A dark UV-pass glass, 230 × 280 × 5 mm, forms the surface on which wet gels are laid. This part holds it in the top plate of the light unit.

- The glass's top must be flush with the plate, with no well where liquid can stand.
- Under the glass lies a 1 mm silicone pad. Round its edge runs a sponge cord, 4 mm wide, to be squeezed to 3 mm.
- UV must pass through a clear window of 210 × 260 mm, centred on the glass.
- The plate is 1 mm stainless 304. Its opening will be cut to suit this part, and the joint must be watertight.
- Room under the plate: 251 × 300 mm, 14 mm deep, on the same centre.
- Someone may lean on the glass with 100 N.
- Exposed to UV, water and 70% ethanol.
- 300 are needed each year.

This is a shallow folded tray with a window cut in its floor. The floor carries the glass and the walls press the cord against the glass's edge.

Every main size follows from that stack. Inside, 236 × 286 mm is the glass plus 3 mm of squeezed cord on each side. The height of 7 mm is 5 of glass, 1 of pad and 1 of sheet, which brings glass and wall level with the plate.

It is laser cut and folded from 1 mm stainless 304, the same as the plate, so the two can be welded all round. The corners are welded as well, and the part is passivated afterwards.

The glass overlaps the floor by 10 mm on each side. The inside bend takes up only the first 1 mm beside the wall, under the cord, so the pad lies on flat metal. If all 100 N bore on the inner edge of one short side, 13 mm from the wall, bending would be 100 × 13/(210 × 1²/6) = 37 MPa. Stainless 304 yields at about 205 MPa.

The part in FreeCAD (millimetres):

```python
"""Glass ledge. Welded all round into the top frame. The glass lies on it, flush with the top."""

import FreeCAD as App
import Part
from FreeCAD import Vector

THIN = 1
WINDOW = (210, 260)
GLASS = (230, 280)
GLASS_T = 5
LINER_T = 1
CORD_FITTED = 3
LEDGE = [v + 2 * (CORD_FITTED + THIN) for v in GLASS]
LEDGE_H = GLASS_T + LINER_T + THIN


def trough(width, length, bottom, top, r):
    """A block along y with its two long bottom edges rounded."""
    block = Part.makeBox(width, length, top - bottom, Vector(-width / 2, -length / 2, bottom))
    edges = [
        e for e in block.Edges
        if abs(e.CenterOfMass.z - bottom) < 1e-6 and abs(e.CenterOfMass.x) > width / 4
    ]
    return block.makeFillet(r, edges)


def channel(width, height, t, length):
    """Sheet bent up at both sides, with an inside radius of its thickness."""
    outside = trough(width, length, 0, height, 2 * t)
    inside = trough(width - 2 * t, length, t, height, t)
    return outside.cut(inside)


def pan(length, width, height, t):
    """A box folded up from z = 0. Its corners are drawn open, also where they are welded shut"""
    along_y = channel(length, height, t, width - 6 * t)
    along_x = channel(width, height, t, length - 6 * t).rotated(Vector(0, 0, 0), Vector(0, 0, 1), 90)

    # The sides run on towards the corners above the bends
    wall_x = length - 2 * t - 0.6
    wall_y = width - 2 * t - 0.6
    walls = []
    for x in (-length / 2, length / 2 - t):
        walls.append(Part.makeBox(t, wall_y, height - 3 * t, Vector(x, -wall_y / 2, 3 * t)))
    for y in (-width / 2, width / 2 - t):
        walls.append(Part.makeBox(wall_x, t, height - 3 * t, Vector(-wall_x / 2, y, 3 * t)))
    return along_y.multiFuse([along_x] + walls).removeSplitter()


def slab(size, t, r):
    plate = Part.makeBox(size[0], size[1], t, Vector(-size[0] / 2, -size[1] / 2, 0))
    corners = [e for e in plate.Edges if abs(e.CenterOfMass.z - t / 2) < 1e-6]
    return plate.makeFillet(r, corners)


ledge = pan(*LEDGE, LEDGE_H, THIN)
ledge = ledge.cut(slab(WINDOW, THIN, 2))

result = ledge
Part.show(result)
```
